Farm staff change the rubber teat on the feeder often, with wet hands and no tools. Design the piece that locks its plug in the steel holder.

All sizes are from the teat's axis. The plug has a 14 mm neck behind a 40 mm flange. Two 4 mm steel rods cross the holder behind the flange, 24 mm above and 24 mm below the axis, and leave 4 mm between flange and rods. The rubber teat is squeezed by 0.6 mm and presses the plug back. The holder is 52 mm wide inside and ends 32 mm above the axis; the piece goes in from there. A calf butts the teat with up to 500 N, straight onto the plug. Milk and hot wash water reach it. We need 500 a year.

Pushed down behind the flange, a flat fork fills the 4 mm gap and passes the calf's load straight to the rods. The squeezed rubber clamps it there, so it needs no latch. I cut it from 4 mm acetal sheet, which slides on wet steel and takes hot water, and tumble it to take off the edges.

The slot is 14.4 mm wide for the 14 mm neck and opens at its lower end, where it widens to 18 mm to find the neck. The body is 51.4 mm wide, so the holder guides it with 0.3 mm at each side, and it reaches past both rods.

Until the rubber is squeezed, the flange stands 0.6 mm further back and leaves only 3.4 mm, so square 4 mm tips would catch on its rim. Both tips therefore have a bevel 1 mm deep over their last 4 mm, on both faces: they enter 2 mm thick, either way round, and the push itself squeezes the rubber. The bevels end 1 mm below the lower rod's axis, so the fork bears on that rod at its full 4 mm. I mill them before the fork is tumbled.

With the butt spread over the flange, the two prongs see about 3,700 N mm over 99 mm³, or 37 MPa, against some 65 for acetal.

A 22 mm tongue with a 10 mm hole stands 14 mm above the holder, to pull the fork out by.

The part in build123d (millimetres):

```python
"""Teat slide."""

from functools import cache
from build123d import *

HOLDER_HALF = 28
HOLDER_T = 2
SLIDE_T = 4
X, Y, Z = Vector(1, 0, 0), Vector(0, 1, 0), Vector(0, 0, 1)
VIEWS = {"x": (Plane.YZ, X), "y": (Plane.XZ, Y), "z": (Plane.XY, Z)}
CUT = Mode.SUBTRACT


def outline(*corners):
    """A polygon; a third number rounds that corner."""
    points = [c[:2] for c in corners]
    clockwise = sum(a[0] * b[1] - a[1] * b[0] for a, b in zip(points, points[1:] + points[:1])) < 0
    with BuildSketch() as s:
        Polygon(*(points[::-1] if clockwise else points), align=None)
        for c in corners:
            if len(c) > 2 and c[2]:
                fillet(s.vertices().sort_by_distance((*c[:2], 0))[0], c[2])
    return s.sketch


def mirrored(*corners):
    """A polygon that is symmetric about u = 0, from its right half."""
    return outline(*corners, *[(-c[0], *c[1:]) for c in corners[::-1] if c[0]])


def discs(d, spots=((0, 0),)):
    with BuildSketch() as s:
        with Locations(*spots):
            Circle(d / 2)
    return s.sketch


def prism(sketch, axis, start, end, mode=Mode.ADD):
    """Extrudes a sketch along x (drawn in y, z), y (in x, z) or z (in x, y)."""
    plane, way = VIEWS[axis]
    extrude(Pos(way * min(start, end)) * plane.location * sketch, amount=abs(end - start), dir=way, mode=mode)


def holes(d, spots, axis, start, end):
    prism(discs(d, spots), axis, start, end, CUT)


@cache
def make_teat_slide():
    """The quick release: a fork that is pushed down behind the plug, between its flange and two rods of the holder."""
    w = HOLDER_HALF - HOLDER_T - 0.3
    with BuildPart() as p:
        prism(mirrored((7.2, 7.2, 7), (7.2, -25), (9, -29), (w, -29, 2), (w, 28, 2), (11, 31, 3), (11, 46, 6)), "z", 0, SLIDE_T)
        holes(10, [(0, 36)], "z", 0, SLIDE_T)
        for face, inward in ((0, 1), (SLIDE_T, -1)):  # bevels, 1 deep over the last 4: the tips slip behind the flange and squeeze the rubber
            prism(outline((-25, face), (-33, face + 2 * inward), (-33, face)), "x", -HOLDER_HALF, HOLDER_HALF, CUT)
    return p.part


result = make_teat_slide()
```
